Inside the pelvis of a walking robot, a 75 g depth camera looks forward through a slot. Please design what holds it; one per robot, 30 a year.

Take the waist's vertical axis as x = y = 0, with z up from hip height and the robot facing -x. The camera's rear face must lie at x = -45, with its centre at z = 149. It has two M3 threads at y = ±22.5 on that centre line, and its thin lead leaves the middle of the same face. The camera is 25 mm high and 116 wide.

The floor is a 2 mm plate whose top is at z = 111. Screws can come up through it at x = -39, y = ±12. A drive 79 mm across hangs round the axis down to z = 156, and an inertial unit stands on the floor from x = -1 backwards. Walking shakes everything; it is dry and closed inside.

The load is only 75 g, so shape matters more than strength. I print the stand in PA12: one piece, no bending or welding, and screws can cut their own thread in it.

It is an L seen from the side, 56 mm wide. The foot is 14 mm deep and takes two 2.9 mm tapping screws from below, in 9.5 mm deep pilot holes. From there it tapers up to a plate 4 mm thick, which gives the plate a stiff root against shaking. The plate's front is the camera's seat at x = -45.

It ends at z = 155, just under the hanging drive, which is still 6 mm above the camera screws' centre line. Two plain holes let M3 screws in from behind. A notch 10 mm wide, open at the top, lets the camera's lead out, so the camera can be fitted with its lead attached.

The model, in FreeCAD:

```python
"""Camera stand."""

import FreeCAD as App
import Part
from FreeCAD import Vector

X, Y, Z = Vector(1, 0, 0), Vector(0, 1, 0), Vector(0, 0, 1)
CLEARANCE = {3: 3.4}

PELVIS_BELLY = 111
PELVIS_WINDOW_Z = 149
PELVIS_CAMERA_SEAT = Vector(-45, 0, PELVIS_WINDOW_Z)
SENSOR_BOLTS = [PELVIS_CAMERA_SEAT + Y * y for y in (-22.5, 22.5)]


def outline(points):
    """A polygon through (x, z)."""
    corners = [Vector(x, 0, z) for x, z in points]
    return Part.Face(Part.makePolygon(corners + corners[:1]))


CAMERA_STAND_BOLTS = [Vector(-39, y, PELVIS_BELLY) for y in (-12, 12)]

x = PELVIS_CAMERA_SEAT.x
profile = outline([(x, PELVIS_BELLY), (x + 14, PELVIS_BELLY), (x + 12, 124), (x + 4, 140), (x + 4, 155), (x, 155)])
profile.translate(Vector(0, -28, 0))
part = profile.extrude(Vector(0, 56, 0))

# Clearance holes
cuts = [Part.makeCylinder(CLEARANCE[3] / 2, 4, seat, X) for seat in SENSOR_BOLTS]
# Blind holes for the tapping screws
cuts += [Part.makeCylinder(2.3 / 2, 9.5, seat, Z) for seat in CAMERA_STAND_BOLTS]
# Window
cuts.append(Part.makeBox(14, 10, 24, Vector(x, -5, 136)))

result = part.cut(cuts).removeSplitter()
Part.show(result)
```
